- The floor of a robot's cabinet: it carries the frame and the electrical units. Its edge stays in view.
- Datum: centre of the underside, x across, y rearward (mm).
- Below: four M8 bolts at (±165, ±110), on 20 mm round spacers.
- Above: four 20 mm square uprights at (±163, ±168), tapped M5 in their ends. Covers with a 350 x 380 outline and R12 corners stand flush on it.
- Three rubber cable sleeves, 40.6 outside, at (±126, 141) and (126, −141).
- Units with 2 mm ears for M4 x 6 screws at: x 0/140, y −100/−40; x −139/−29, y −144/−94; x −141/−21/74/124, y 60; x 33/77/89/139, y 2; x −4/60, y 66; x −133/−67, y −30; x ±21, y 0.
- Load: 200 N sideways, 838 above the underside.
- Under 2.5 kg. 100 a year.

A shove of 200 N pulls up on two uprights with about 246 N each, while the bolts hold down 58 mm further in. The strip between them bends with 246 × 58 = 14,300 N mm.

At a bolt hole the rim has 18 mm of width left. At 12 mm thick that gives 33 MPa. At 4 mm the same strip would bend 27 times as far. The middle only carries light units.

So I mill a 12 mm plate and pocket it 296 x 326 mm down to a 4 mm floor. That removes about 2.1 kg and leaves 2.2 kg. The floor is just thick enough for the 4 mm of M4 thread that the unit screws reach.

The uprights stand wholly on the rim and are screwed from below through 5.5 mm holes. The cable holes are 40 mm, so the sleeves are squeezed in. The visible edge is anodised.

The part in FreeCAD (millimetres):

```python
"""Plinth."""

import FreeCAD as App
import Part
from FreeCAD import Vector

SIDES = (1, -1)
CLEAR = {3: 3.4, 4: 4.5, 5: 5.5, 6: 6.6, 8: 9}


def grid(x, y, about=(0, 0)):
    """Four points, x and y to each side of a centre."""
    return [(about[0] + i * x, about[1] + j * y) for j in (-1, 1) for i in SIDES]


BOLT_X, BOLT_Y = 165, 110
CABINET_BOLTS = grid(BOLT_X, BOLT_Y)
CABLE_HOLE, CABLE_WAYS = 40, [(126, 141), (-126, 141), (126, -141)]
EAR = 10
CAB_W, CAB_R = 350, 12
CAB_L = 380  # depth
PLINTH_Z = 197
PLINTH_T = 12
SKIN_T = 2
PLINTH_POCKET, PLINTH_POCKET_R, PLINTH_FLOOR = (296, 326), 12, 4
FLOOR_Z = PLINTH_Z + PLINTH_FLOOR
PROFILE = 20
FRAME_X, FRAME_Y = (CAB_W - PROFILE) / 2 - SKIN_T, 168
UPRIGHTS = grid(FRAME_X, FRAME_Y)
PANEL_RAILS = (341, 660)
PLATE_T = 8
SHELF_Z = PANEL_RAILS[0] + PROFILE / 2
UNITS = {
    "Computer": ((130, 90, 34), (-30, 30), [(x, 34) for x in range(-54, 55, 18)], 7, (0, 88), SHELF_Z + PLATE_T),
    "Wheel driver": ((130, 90, 30), (-30, 30), [*((x, 34) for x in range(-50, 51, 20)), (-50, -34)], 5, (70, -70), FLOOR_Z),
    "Lift driver": ((100, 76, 34), (-25, 25), [*((x, 27) for x in (-38, -19, 0, 19, 38)), (-38, -27), (38, -27)], 5, (-84, -119), FLOOR_Z),
    "Safety relay": ((110, 76, 23), (0,), [*((x, y) for y in (-27, 27) for x in range(-45, 46, 18)), (-36, 0), (36, 0)], 0, (-81, 60), FLOOR_Z),
    "Contactor": ((40, 60, 34), (0,), [(x, y) for y in (-20, 0, 20) for x in (-9, 9)], 0, (99, 60), FLOOR_Z),
    "Precharge unit": ((40, 28, 20), (0,), [(-10, 0), (10, 0)], 0, (114, 2), FLOOR_Z),
    "Minus bar": ((34, 40, 20), (0,), grid(9, 10), 0, (55, 2), FLOOR_Z),
    "Converter": ((54, 70, 30), (0,), [(x, -25) for x in (-18, 0, 18)], 5, (28, 66), FLOOR_Z),
    "Charge relay": ((56, 40, 24), (0,), [(x, y) for y in (-11, 11) for x in (-18, 0, 18)], 0, (-100, -30), FLOOR_Z),
    "Inertial unit": ((32, 36, 14), (0,), [(0, 0)], 0, (0, 0), FLOOR_Z),
}
CABINET_UNITS = list(UNITS)[1:]


def unit_screws(names):
    """The screws in the ears of these units, in plan."""
    return [(x + s * (size[0] + EAR) / 2, y + v) for size, ears, _, _, (x, y), _ in map(UNITS.get, names) for s in SIDES for v in ears]


def holes(points, d):
    """Round holes through the plinth."""
    return [Part.makeCylinder(d / 2, PLINTH_T, Vector(x, y, 0)) for x, y in points]


def rounded_block(width, length, radius, z=0):
    """A block as thick as the plinth, centred in plan, with rounded corners."""
    block = Part.makeBox(width, length, PLINTH_T, Vector(-width / 2, -length / 2, z))
    corners = [e for e in block.Edges if e.BoundBox.ZLength > PLINTH_T / 2]
    return block.makeFillet(radius, corners)


plinth = rounded_block(CAB_W, CAB_L, CAB_R)
plinth = plinth.cut(rounded_block(*PLINTH_POCKET, PLINTH_POCKET_R, PLINTH_FLOOR))
plinth = plinth.cut(
    holes(CABINET_BOLTS, CLEAR[8])
    + holes(UPRIGHTS, CLEAR[5])
    + holes(CABLE_WAYS, CABLE_HOLE)
    + holes(unit_screws(CABINET_UNITS), 4)
)

result = plinth
Part.show(result)
```
